In a depth gauge, a flat steel bar slides along a fixed wall. This part sits at the bar's other edge and keeps it against that wall, without rattle.

Datum: the bar's edge, midway between two M2 flat-point adjusting screws, which stand 18.5 mm to the front and to the rear and push toward the bar.

1. Press the bar with 10 to 20 N in all, at two places well apart.
2. Pass on 170 N from a clamp screw with a 2 mm flat point, 3.5 mm forward of the datum, and shield the bar from its turning.
3. Room: 1.3 mm between bar and housing wall, 2.8 mm high. The wall ends 22 mm to the rear, the housing at 24.5 mm. The wall's outside, 4.5 mm from the bar, has a recess 0.9 mm deep and 4 mm high over its last 8.5 mm; the rear screw passes through it.
4. Stay in place when the bar is taken out, and against 4 N of drag along it.
5. Oil and coolant; 3,000 a year, no dies.

A bowed leaf fits the narrow room and gives two bearing places by itself. I choose phosphor bronze strip in spring temper, which stands coolant and slides well on hard steel. It is laser-cut, then bowed and hooked.

The leaf is 0.5 mm thick and 2.6 mm high. Formed to a 100 mm radius and pressed almost flat, it carries 110,000 × 0.25 / 100 = 275 MPa and gives about 14 N. The shape here is the fitted one, with 0.03 mm left between leaf and bar at each screw. The clamp can bend it no further than flat.

To keep it in place, the rear end turns round the end of the wall with an inside radius of 1.6 mm, over three thicknesses. The returning limb lies in the outside recess and carries an eye 3.8 mm across with a 2.2 mm hole. The rear M2 screw stands in that hole and holds the leaf lengthwise, while the front end is free to slide as the leaf flattens.

The part in CadQuery (millimetres):

```python
"""Gib spring. As fitted. Origin: middle of the bow, on the face that bears on the beam; the hook rises toward +z."""

from math import cos, pi, sin
import cadquery as cq

GIB_W = 2.6
GIB_T = 0.5
GIB_SPAN = 37
GIB_END = 3.5
GIB_PLAY = 0.03  # left between leaf and beam at each screw: all that the beam can rock there
HOOK_R, HOOK_L, EYE_D, EYE_HOLE = 1.6, 8.5, 3.8, 2.2
GIB_ANGLE = 4 * GIB_PLAY / GIB_SPAN  # slope of the fitted leaf at each screw, in radians

# Middle line of the strip
screw_z = GIB_T / 2 + GIB_PLAY
end_x = GIB_SPAN / 2 + GIB_END * cos(GIB_ANGLE)
end_z = screw_z + GIB_END * sin(GIB_ANGLE)
bend_r = HOOK_R + GIB_T / 2
bend_x = end_x - bend_r * sin(GIB_ANGLE)
bend_z = end_z + bend_r * cos(GIB_ANGLE)
hook_z = bend_z + bend_r
bend_mid = (pi + GIB_ANGLE) / 2

# x, z and heading along the strip, from the plain end to the tip of the hook
line = [
    (-end_x, end_z, -GIB_ANGLE),
    (-GIB_SPAN / 2, screw_z, -GIB_ANGLE),
    (0, GIB_T / 2, 0),
    (GIB_SPAN / 2, screw_z, GIB_ANGLE),
    (end_x, end_z, GIB_ANGLE),
    (bend_x + bend_r * sin(bend_mid), bend_z - bend_r * cos(bend_mid), bend_mid),
    (bend_x, hook_z, pi),
    (bend_x - HOOK_L, hook_z, pi),
]
outer = [(x + GIB_T / 2 * sin(a), z - GIB_T / 2 * cos(a)) for x, z, a in line]
inner = [(x - GIB_T / 2 * sin(a), z + GIB_T / 2 * cos(a)) for x, z, a in line]

strip = (
    cq.Workplane("XZ")
    .moveTo(*outer[0])
    .lineTo(*outer[1])
    .threePointArc(outer[2], outer[3])
    .lineTo(*outer[4])
    .threePointArc(outer[5], outer[6])
    .lineTo(*outer[7])
    .lineTo(*inner[7])
    .lineTo(*inner[6])
    .threePointArc(inner[5], inner[4])
    .lineTo(*inner[3])
    .threePointArc(inner[2], inner[1])
    .lineTo(*inner[0])
    .close()
    .extrude(GIB_W / 2, both=True)
)

eye_plane = cq.Workplane("XY", origin=(GIB_SPAN / 2, 0, hook_z - GIB_T / 2))
eye = eye_plane.circle(EYE_D / 2).extrude(GIB_T)
eye_hole = eye_plane.circle(EYE_HOLE / 2).extrude(GIB_T)

result = strip.union(eye).cut(eye_hole)
```
